Heat from a pluggable optical module leaves through this half of its housing, on which the host's heat sink presses with 15 N; the face is 41.5 wide, 91.5 long and flat within 0.12. In mm from mid-plane, rear edge and that face, the chips' lids lie at z 5.0: a 19 square DSP of 17 W at (7, 33.5), a 13 x 18 engine of 4 W at (-10, 41.5), a 9 square converter at (12, 48) and a 3 W laser, 9.6 wide, at (6.8, 75.4), each resting on a soft pad 1.5 thick that wants 10 to 30% squeeze. The other half meets it at z 4.2, with screws at (-9.6, 75.4), (17.3, 75.4), (±16.8, 102.2) and (±17.8, 21.9); a fibre tray needs room down to z 1.3 between y 50.7 and 97.9, slider arms run outside x ±19.1 up to z 7.4, and an opening bail must stop at y 105.9. The slider's stop tabs, at y 99.4 to 102, reach down to z 3.4 and travel 2 forward; the bail's paddles turn at radius 5.3 about y 106.2, z 7.8. Between the halves sit the host plug, 31.6 wide, with its underside at z 6.9 from y 11.2 to 17.9 and a rib 0.7 proud at y 15.7 to 16.7, and the LC receptacle, 12.8 wide, with its underside at z 3.4 from y 98.3 forward. A conductive gasket 0.6 wide and 0.8 high shields the seam at 20% squeeze, and meets a ring 0.8 wide and 1 thick round the receptacle at y 104.7. Yearly need: 20,000.

Heat decides the section. Under the chips the floor is solid, and a milled pocket 0.3 deep sets the pads' seat at z 3.9. That leaves 1.1 for a 1.5 pad, a squeeze of 27%. For the DSP, 3.9 mm of A380 under a 17.5 square pad costs about 2 K.

The tray's room is cored down to a 1.2 floor, and a 10 x 17 pedestal rises through it to the laser's pad.

Die-casting with two side slides gives these shapes, together with the skirts that cover the slider's arms and the ribs that stop the bail. The shell is drilled and tapped, then its heat-sink face is skimmed last so that no burr holds the heat sink off. The casting is nickel-plated. The two rear screws enter from this face, and their heads sink 0.3 below it. A groove 0.64 deep runs along the rim.

The model, in FreeCAD:

```python
"""Top shell. The heat-sink half. With stock it is the casting, before it is milled and drilled."""

from math import radians, tan
import FreeCAD as App
import Part
from FreeCAD import Vector

FLANK, HEIGHT, LENGTH = 20.75, 12.4, 107.5
HEAD_FLANK = 21.25
HEAD_DROP = 2.4
HEAD_Y = 91.5
GAP = 0.1  # play between cast faces, and round the slider
DRAFT = 3  # cored walls
CHEEK_DRAFT = 2  # inside of cheeks and skirts
EDGE = 0.3  # broken edges
SEAM, RIM, SKIRT_TOP, SKIRT_END = 2, 4.2, 7.5, 94.1  # the skirt ends short for the arm's wide bends
REBATE_X = 19.5
LIP_R, LIP_CHAMFER = 1.2, 0.6
RELIEF_D, RELIEF_AT = 2.5, (19, 2.5)
CHEEK_Y = 1.3
MOUTH_Y = 14.5
STEP_Y, STEP_Z, NOSE_X = 102.5, -1.1, 20.2
WAIST_X = 20.7  # flanks under the slider
FRONT_WALL = 1.3
FLOOR = 1.2
WALL_X = 17.8
BAY_X, BAY_Y, ROOM_END, SIDE_BOSS_X = 17.6, 50.3, 103.2, 15.7
BAY_CORNER = (13.5, 101)
BOSS_R, CORNER_R, ROOT_R = 1.9, 0.9, 0.5
BEAD_GROOVE = (0.9, 0.64)
BEAD_R = 1.2
RING_GROOVE = (1.2, 0.8)
BEAD_X, BEAD_INSET, RING_Y = 18.55, 14.9, 104.7
BEAD_PATH = [(BEAD_X, 23.6), (BEAD_X, 98), (BEAD_INSET, 98 + BEAD_X - BEAD_INSET), (BEAD_INSET, RING_Y), (7.3, RING_Y)]
SCREW_RELIEF, OPEN_SEAT_Y = 2.2, (61, 97)  # the groove grazes one thread, and is open where its lips would be too thin to cast
SHOULDER_Y = 68.6
RAMP_Y = 70.4
POCKET_Y = 75
CHANNEL_X = 19
POST_Y, POST_H = (99.2, 100.7), 3  # ends behind the bail's paddle
SKIRT_X = 19.7  # inner face
STROKE, OVERTRAVEL = 1.7, 0.3  # the slider's working travel, and its room beyond that
STOP_TAB, STOP_FOOT = (99.4, 102), 3.4
DRIVE_Y = 104.2
PIVOT_Y = 106.2
PIVOT_Z = 7.8
BAIL_BACK = 1.2
PADDLE_R = 5.3
TOE_Y = DRIVE_Y + STROKE
STOP_RIB = (0.6, 3.9)  # takes the toe at the end of the swing
M16 = 1.6
M16_CORE = 1.25
M16_CLEAR = 1.8
COUNTERBORE = 2.8
MID_SCREWS = [(-9.6, 75.4), (17.3, 75.4)]
HEAD_SCREWS = [(-16.8, 102.2), (16.8, 102.2)]
REAR_SCREWS, REAR_SEAT = [(-17.8, 21.9), (17.8, 21.9)], 1.1  # driven from the heat-sink face
HEAD_TAP = 3.1
HEAD_DRILL = 3.8
COVER_AT = (7.8, 75.4)
LASER_BOX_X = (-5.8, 3.8)
PEDESTAL, PEDESTAL_AT = (10, 17), (COVER_AT[0] + sum(LASER_BOX_X) / 2, 77.5)  # leads the laser's heat to the heat-sink face
BOARD_Z = 7.8
BOARD_T = 1
BOARD_Y = (18, 64)
CHIP_H = 2.8
PAD_GAP = 1.1
LID_Z = BOARD_Z - CHIP_H
PAD_Z, PAD_POCKET, PAD_POCKET_Y = LID_Z - PAD_GAP, (34, 30, 3), 38.3  # seat of the thermal pads
PLUG_X, PLUG_Z = 15.8, BOARD_Z + BOARD_T / 2
PLUG_Y = (11.2, 17.9)
PLUG_T = 2.8
PLUG_RIB_Y, PLUG_RIB = (15.7, 16.7), 0.7
LC_Y = 111.6
LC_Z = 8.55
LC_WIDTH = 12.8
LC_TOP = 3.15
LC_BOTTOM = -5.15
LC_SEAT = LC_Z + LC_TOP
LC_CATCH = 1.5
STUB_Y = LC_Y - LC_CATCH - 9.9  # optical reference plane
TRAY_X = -0.9

stock = 0


def block(x0, x1, y0, y1, z0, z1):
    """A box between three pairs of coordinates."""
    return Part.makeBox(x1 - x0, y1 - y0, z1 - z0, Vector(x0, y0, z0))


def slab(x, y, width, length, z0, z1):
    """A box centred on x and y."""
    return block(x - width / 2, x + width / 2, y - length / 2, y + length / 2, z0, z1)


def prism(points, direction):
    """A closed outline, extruded."""
    return Part.Face(Part.makePolygon(points + points[:1])).extrude(direction)


def bore(places, z, d, depth):
    return Part.makeCompound([Part.makeCylinder(d / 2, depth, Vector(x, y, z - depth)) for x, y in places])


def both_sides(shape):
    """The shape together with its mirror image across the middle of the part."""
    return shape.fuse(shape.mirror(Vector(0, 0, 0), Vector(1, 0, 0)))


def uprights(shape):
    """The edges parallel to Z."""
    return [e for e in shape.Edges if abs(e.tangentAt(e.FirstParameter).z) > 0.999]


def inside_bead(offset):
    """The half plate inside the bead's path, with its border moved outward by offset."""
    (x0, y0), (x1, y1), (x2, y2) = BEAD_PATH[1:-1]
    shift = offset * tan(radians(22.5))
    corners = [(x0 + offset, y0 + shift), (x1 + offset, y1 + shift), (x2 + offset, y2 + offset)]
    rear = BEAD_PATH[0][1] - EDGE
    outline = [(0, rear), (x0 + offset, rear), *corners, (0, y2 + offset)]
    plate = prism(
        [Vector(x, y, RIM - BEAD_GROOVE[1]) for x, y in outline],
        Vector(0, 0, BEAD_GROOVE[1] + stock),
    )
    middle = RIM + (stock - BEAD_GROOVE[1]) / 2
    for (x, y), radius in zip(corners, (BEAD_R + offset, BEAD_R - offset, BEAD_R + offset)):
        corner = Vector(x, y, middle)
        edge = min(plate.Edges, key=lambda e: e.CenterOfMass.distanceToPoint(corner))
        plate = plate.makeFillet(radius, [edge])
    return plate


def drafted(straight, draft):
    """A straight prism from rim to floor, with its walls drafted from the top face down."""
    depth = RIM + stock - FLOOR
    top = max(straight.Faces, key=lambda f: f.CenterOfMass.z).OuterWire
    foot = top.makeOffset2D(-depth * tan(radians(draft)), join=2).Wires[0]
    return Part.makeLoft([top, foot.translated(Vector(0, 0, -depth))], True, True)


profile = [
    (0, -stock), (HEAD_Y, -stock), (HEAD_Y, -HEAD_DROP), (STEP_Y, -HEAD_DROP), (STEP_Y, STEP_Z),
    (LENGTH, STEP_Z), (LENGTH, RIM), (LIP_CHAMFER, RIM), (0, RIM - LIP_CHAMFER),
]
shell = prism([Vector(-HEAD_FLANK, y, z) for y, z in profile], Vector(2 * HEAD_FLANK, 0, 0))
if stock:
    shell = shell.fuse(block(-HEAD_FLANK, HEAD_FLANK, BOARD_Y[0] + 1.5, SHOULDER_Y, RIM, RIM + stock))
plan = block(-FLANK, FLANK, 0, HEAD_Y, -HEIGHT, HEIGHT)
plan = plan.makeFillet(LIP_R, [e for e in uprights(plan) if e.CenterOfMass.y < EDGE])
plan = plan.multiFuse([
    block(-HEAD_FLANK, HEAD_FLANK, HEAD_Y, PIVOT_Y - BAIL_BACK, -HEIGHT, HEIGHT),
    block(-NOSE_X, NOSE_X, HEAD_Y, LENGTH, -HEIGHT, HEIGHT),
])
shell = shell.common(plan).removeSplitter()
nose_edges = [
    e for e in shell.Edges
    if abs(abs(e.CenterOfMass.x) - NOSE_X) < EDGE and abs(e.CenterOfMass.z - STEP_Z) < EDGE
]
shell = shell.makeChamfer(2 * EDGE, nose_edges)

# Rebates for the other shell's walls and apron, and the lower ramps of the latch pockets
low = SEAM - GAP
outline = [(FLANK, CHEEK_Y - GAP), (REBATE_X, CHEEK_Y - GAP), (REBATE_X, RAMP_Y), (FLANK, POCKET_Y)]
rebates = prism([Vector(x, y, low) for x, y in outline], Vector(0, 0, RIM)).multiFuse([
    block(LC_WIDTH / 2, CHANNEL_X + GAP, LENGTH - FRONT_WALL - GAP, LENGTH, low, low + RIM),
    block(CHANNEL_X - EDGE, CHANNEL_X + GAP, TOE_Y, LENGTH, low, low + RIM),
    bore([RELIEF_AT], low + RIM, RELIEF_D, RIM),
])
shell = shell.cut(both_sides(rebates))

# Skirts over the slider's arms, guide posts, stop notches, and room for the bail's joggles and paddles
lean = (SKIRT_TOP - RIM) * tan(radians(CHEEK_DRAFT))
outline = [(SKIRT_X, RIM), (FLANK, RIM), (FLANK, SKIRT_TOP), (SKIRT_X + lean, SKIRT_TOP)]
skirt = prism([Vector(x, POCKET_Y, z) for x, z in outline], Vector(0, SKIRT_END - POCKET_Y, 0)).multiFuse([
    block(FLANK, HEAD_FLANK, HEAD_Y, SKIRT_END, RIM, SKIRT_TOP),
    block(CHANNEL_X + 2 * GAP, WAIST_X, *POST_Y, RIM, RIM + POST_H),
])
notches = Part.makeCylinder(
    PADDLE_R + 2 * GAP, NOSE_X - CHANNEL_X + EDGE, Vector(CHANNEL_X - EDGE, PIVOT_Y, PIVOT_Z), Vector(1, 0, 0)
).common(block(0, HEAD_FLANK, HEAD_Y, TOE_Y, 0, PIVOT_Z))
for x, y in (WAIST_X, STOP_TAB[0] - OVERTRAVEL), (NOSE_X, STOP_TAB[1]):
    notches = notches.fuse(block(x, HEAD_FLANK, y, STOP_TAB[1] + STROKE + OVERTRAVEL, STOP_FOOT - 2 * GAP, RIM))
for x, z in (CHANNEL_X - EDGE, STOP_RIB[1]), (CHANNEL_X + GAP + STOP_RIB[0], STOP_FOOT):
    notches = notches.fuse(block(x, HEAD_FLANK, PIVOT_Y - BAIL_BACK, LENGTH, z, RIM))
shell = shell.fuse(both_sides(skirt)).cut(both_sides(notches))

# The bead's groove
low, high = RIM - BEAD_GROOVE[1], RIM + stock
screw_y = MID_SCREWS[1][1]
groove = inside_bead(BEAD_GROOVE[0] / 2).cut(inside_bead(-BEAD_GROOVE[0] / 2)).multiFuse([
    block(BEAD_X, FLANK, BEAD_PATH[0][1] - EDGE, SHOULDER_Y, low, high),
    block(BAY_X - 1, BEAD_X, *OPEN_SEAT_Y, low, high),
])
groove = (
    both_sides(groove)
    .cut(block(SIDE_BOSS_X, BEAD_X - BEAD_GROOVE[0] / 2, screw_y - BOSS_R, screw_y + BOSS_R, low, high))
    .fuse(bore(MID_SCREWS[1:], high, SCREW_RELIEF, high - low))
)
shell = shell.cut(groove)

# Cored for the fibre tray, round the laser's pedestal; behind that the floor is the chips' heat spreader
x, y = BAY_CORNER
side = [(BAY_X, BAY_Y), (BAY_X, y + x - BAY_X), (x, y), (x, ROOM_END)]
outline = side + [(-u, v) for u, v in reversed(side)]
room = prism([Vector(u, v, FLOOR) for u, v in outline], Vector(0, 0, high - FLOOR))
room = room.cut(block(SIDE_BOSS_X, BAY_X, screw_y - BOSS_R, screw_y + BOSS_R, FLOOR, high))
room = room.makeFillet(CORNER_R, [e for e in uprights(room) if e.CenterOfMass.y > BAY_Y + EDGE])
room = room.makeFillet(BAY_X + TRAY_X, [e for e in uprights(room) if e.CenterOfMass.y < BAY_Y + EDGE])
pedestal = slab(*PEDESTAL_AT, *PEDESTAL, FLOOR, high)
pedestal = pedestal.makeFillet(CORNER_R, uprights(pedestal))
boss = Part.makeCone(
    BOSS_R + (high - FLOOR) * tan(radians(DRAFT)), BOSS_R, high - FLOOR, Vector(*MID_SCREWS[0], FLOOR)
)
cored = drafted(room, DRAFT).cut(drafted(pedestal, -DRAFT)).cut(boss)
cored = cored.makeFillet(ROOT_R, [e for e in cored.Edges if abs(e.CenterOfMass.z - FLOOR) < 0.001])
shell = shell.cut(cored)

# Seats of the thermal pads: the pedestal's top, and a milled pocket under the chips
shell = shell.cut(slab(*PEDESTAL_AT, PEDESTAL[0] + 2 * EDGE, PEDESTAL[1] + 2 * EDGE, PAD_Z, RIM))
if not stock:
    pocket = slab(0, PAD_POCKET_Y, *PAD_POCKET[:2], PAD_Z, RIM)
    shell = shell.cut(pocket.makeFillet(PAD_POCKET[2], uprights(pocket)))

# Saddles of plug and receptacle, grooved for rib and ring
seat = PLUG_Z - PLUG_T / 2 - GAP / 2
foot, head = [PLUG_X + (PLUG_Z + PLUG_T / 2 - z) * tan(radians(DRAFT)) for z in (RIM, seat)]
outline = [(-foot, RIM), (foot, RIM), (head, seat), (-head, seat)]
saddle = prism([Vector(x, MOUTH_Y, z) for x, z in outline], Vector(0, PLUG_Y[1] - MOUTH_Y, 0))
width, depth = RING_GROOVE
shell = (
    shell.fuse(saddle)
    .cut(block(-WALL_X, WALL_X, PLUG_RIB_Y[0] - GAP, PLUG_RIB_Y[1] + GAP / 2, seat - PLUG_RIB - GAP, seat))
    .cut(block(-LC_WIDTH / 2 - GAP, LC_WIDTH / 2 + GAP, STUB_Y, LENGTH, LC_Z + LC_BOTTOM - GAP / 2, RIM))
    .cut(block(-LC_WIDTH / 2 - depth, LC_WIDTH / 2 + depth, RING_Y - width / 2, RING_Y + width / 2,
               LC_Z + LC_BOTTOM - depth, LC_SEAT + depth))
)

if not stock:
    shell = (
        shell.cut(bore(REAR_SCREWS, RIM, M16_CLEAR, RIM))
        .cut(bore(REAR_SCREWS, REAR_SEAT, COUNTERBORE, REAR_SEAT))
        .cut(bore(MID_SCREWS, RIM, M16, RIM))
        .cut(bore(HEAD_SCREWS, RIM, M16, HEAD_TAP))
        .cut(bore(HEAD_SCREWS, RIM, M16_CORE, HEAD_DRILL))
    )

result = shell.removeSplitter()
Part.show(result)
```
